This piece fills the stack between a bearing and the elbow cross-piece on a robot's forearm spindle. Heights are from the bearing's upper face.

- Spindle: 11.99 mm, turning together with this piece.
- Bearing below: inner ring 14.9 mm across. The outer ring turns with the forearm and must not be touched.
- The bearing sits in a block whose top is at 2 mm; the opening there is 18 mm wide. The block turns too.
- Cross-piece above: underside at 20 mm. A wave washer, 13 x 24 mm and 0.5 mm thick, lies against it and needs 0.7 mm.
- Stop pins pass round the spindle, no closer than 13 mm to its axis.
- Four M3 cap screw heads stand on the block's top, from 2 to 5 mm, and turn with it. They come within 11.25 mm of the axis.
- Axial load: 60 N. Ten a year.

The two ends want different diameters. Below, the spacer may touch only a 14.9 mm inner ring; above, it must back up a wave washer that starts at 13 mm and runs out to 24 mm.

So I turn a stepped bush from 6061-T6. The nose is 14.5 mm across and 3 mm long. It passes through the 18 mm opening with 1.75 mm all round and lifts the wider part 1 mm clear of the turning block. From there the body is 20 mm across, which gives the washer a proper seat and stays 1.25 mm inside the screw heads and 3 mm inside the stop pins.

Overall length is 19.3 mm, so the washer gets its 0.7 mm and takes up the slack in the stack. The bore of 12.1 mm slides over the spindle. After its lead-ins the nose keeps a face of about 17 mm², which bears under 4 MPa at 60 N.

The model, in build123d:

```python
"""Spindle spacer."""

from build123d import *

LEAD_IN = 0.4
SPINDLE_SPACER = [(14.5, 3), (20, 16.3)], [(12.1, 19.3)]  # leaves 0.7 for the wave washer


def length_of(steps):
    return sum(length for _, length in steps)


def contour(steps, z=0, bore=False):
    """Radius and height along steps of (diameter, length), with a lead-in on each edge that stands out."""
    points, way = [], -1 if bore else 1
    for k, (diameter, length) in enumerate(steps):
        r = diameter / 2
        first, last = (length > 1 and (not 0 <= n < len(steps) or way * (diameter - steps[n][0]) > 1.5 and not bore) for n in (k - 1, k + 1))
        points += [(r - way * LEAD_IN, z), (r, z + LEAD_IN)] if first else [(r, z)]
        z += length
        points += [(r, z - LEAD_IN), (r - way * LEAD_IN, z)] if last else [(r, z)]
    return points


def half_section(outside, inside=(), z=0):
    """The sketch that a turned piece is revolved from."""
    back = contour(inside, z, bore=True) or [(0, z), (0, z + length_of(outside))]
    with BuildSketch(Plane.XZ) as section:
        Polygon(*contour(outside, z), *back[::-1], align=None)
    return section.sketch


sizes = SPINDLE_SPACER

with BuildPart() as ring:
    revolve(half_section(*sizes), Axis.Z)

result = ring.part
```
